Each of the five supply cores in an outdoor charging station, 1.5 to 16 mm² and bared for 12 mm, has to pass 32 A to a spring clip through a metal piece that an electrician tightens with 5 Nm. The piece lies in a pocket 12.2 mm wide and 22.2 mm long at its floor and is held down 16 mm above that floor; measured from the cable end, the core arrives 6 mm up, the key comes from above through a 6.6 mm port centred 7 mm along, and the clip, 0.6 mm thick with a 4.3 mm hole and a 0.5 mm washer, is fixed to the far end, also 6 mm up. Air temperature is -30 to +40 °C, and 500,000 are needed a year.

Half a million small blocks with three holes suit free-cutting bar. I saw brass C360 of 16 by 12 mm into 22 mm lengths, then drill, tap and tin them. The bar already has the right section, so only the ends are cut.

The core's bore is 7 mm across. A solid 16 mm² core measures 4.5 mm, and a stranded one in its ferrule needs more. The bore is 13 mm deep for the 12 mm of bare core and leaves 2.5 mm of brass beside and below it.

An M6 screw clamps the core from above, through 6.5 mm of brass. Even there about 110 mm² of section remains, so the current density is only 32 / 110 = 0.3 A/mm².

The clip's M4 thread continues the bore's axis, so both are drilled on one line. A 6 mm screw engages by 6 - 0.6 - 0.5 = 4.9 mm and ends short of the bore.

CAD program (CadQuery, mm):

```python
"""Terminal."""

import cadquery as cq

TERMINAL_W, TERMINAL_L, TERMINAL_H, WIRE_BORE, WIRE_DEPTH, WIRE_Z, GRUB_Y = 12, 22, 16, 7, 13, 6, 7

# A blind hole that ends in the drill's point
wire_bore = (
    cq.Workplane("XY", origin=(0, 0, WIRE_Z))
    .polyline([(0, 0), (WIRE_BORE / 2, 0), (WIRE_BORE / 2, WIRE_DEPTH), (0, WIRE_DEPTH + 0.3 * WIRE_BORE)])
    .close()
    .revolve(360, (0, 0), (0, 1))
)
wire_screw = cq.Workplane("XZ", origin=(0, 0, WIRE_Z)).circle(4 / 2).extrude(-TERMINAL_L)  # M4
grub_screw = cq.Workplane("XY", origin=(0, GRUB_Y, WIRE_Z)).circle(6 / 2).extrude(TERMINAL_H - WIRE_Z)  # M6

terminal = (
    cq.Workplane("XY")
    .box(TERMINAL_W, TERMINAL_L, TERMINAL_H, centered=(True, False, False))
    .cut(wire_bore)
    .cut(wire_screw)
    .cut(grub_screw)
)

result = terminal
```
